The lid of a globe drinks cart swings on a pin above a wooden ring. This bracket holds the pin. Take the point of the ring's top face under the pin as datum.

- The pin is a shoulder screw, 8 mm h8, with its axis 19 mm up.
- A bush 22 mm long and 20 across turns on it between the bracket's two sides. Springs press the sides on the bush with 330 N as a brake, so they must be able to give a little.
- The ring has a recess 26.1 mm wide and 12 deep that ends 18 mm behind the pin and is open towards the globe.
- Countersunk 4 mm wood screws go down 5 mm in front of the pin and 9 mm behind it.
- The globe's surface is 23 mm in front of the pin.
- If the open lid is pushed back, the pin is pulled up with 460 N.
- 1,500 a year, to look like old brass.

Two sides that flex slightly and a base that holds two screws make a U of sheet metal. It is laser cut from 2 mm S355, bent with a 3 mm inside radius, and plated. The inside is 22 mm wide to suit the bush, and the outside 26, so the recess keeps the bracket square.

The upward pull bends the base between its sides and the screws: 230 N × 12 mm over 14 mm of width left beside the countersinks (9.3 mm³) gives about 300 MPa. S355 yields at 355, so mild sheet would not do.

The sides are 30 mm wide, which leaves 8 mm to the globe, and end in a half circle 32 mm above the ring. Their pin holes are reamed to 8.03 mm in one pass after bending, since bending would put them out of line. The base holes are 5.5 mm, countersunk, so the screw heads draw the bracket to its place.

CAD program (CadQuery, mm):

```python
"""Hinge bracket. A round-ended strip bent to a U, about the point of the ring's top under the pin."""

import cadquery as cq

CHEEK_T, CHEEK_W, CHEEK_H, CHEEK_BEND = 2, 30, 17, 3  # thickness, width, height of the round top's centre over the ring, bend radius
HOUSING_DEEP = 12
BASE_HOLE = 5.5  # countersunk, so that the screws centre the bracket
PIVOT_R, PIVOT_H, PIVOT_HOLE = 273, 19, 8.03  # reamed in line, for the 8 h8 shoulder of ISO 7379
HUB_L = 22
END_SCREWS = (268, 282)
HINGE_SCREW = (4, 40)

side = HUB_L / 2 + CHEEK_T  # outer face of a cheek

# the round-topped outline, with the outside of the bends
bracket = (
    cq.Workplane("XZ")
    .moveTo(-CHEEK_W / 2, -HOUSING_DEEP)
    .lineTo(CHEEK_W / 2, -HOUSING_DEEP)
    .lineTo(CHEEK_W / 2, CHEEK_H)
    .threePointArc((0, CHEEK_H + CHEEK_W / 2), (-CHEEK_W / 2, CHEEK_H))
    .close()
    .extrude(side, both=True)
    .faces("<Z")
    .edges("|X")
    .fillet(CHEEK_BEND + CHEEK_T)
)

# the room between the cheeks, with the inside of the bends
room = (
    cq.Workplane("XY", origin=(0, 0, CHEEK_T - HOUSING_DEEP))
    .box(2 * CHEEK_W, HUB_L, CHEEK_H + CHEEK_W, centered=(True, True, False))
    .faces("<Z")
    .edges("|X")
    .fillet(CHEEK_BEND)
)
bracket = bracket.cut(room)

result = (
    bracket
    .copyWorkplane(cq.Workplane("XZ", origin=(0, -side, 0)))
    .pushPoints([(0, PIVOT_H)])
    .hole(PIVOT_HOLE)
    .copyWorkplane(cq.Workplane("XY", origin=(0, 0, CHEEK_T - HOUSING_DEEP)))
    .pushPoints([(PIVOT_R - r, 0) for r in END_SCREWS])
    .cskHole(BASE_HOLE, 2 * HINGE_SCREW[0], 90)
)
```
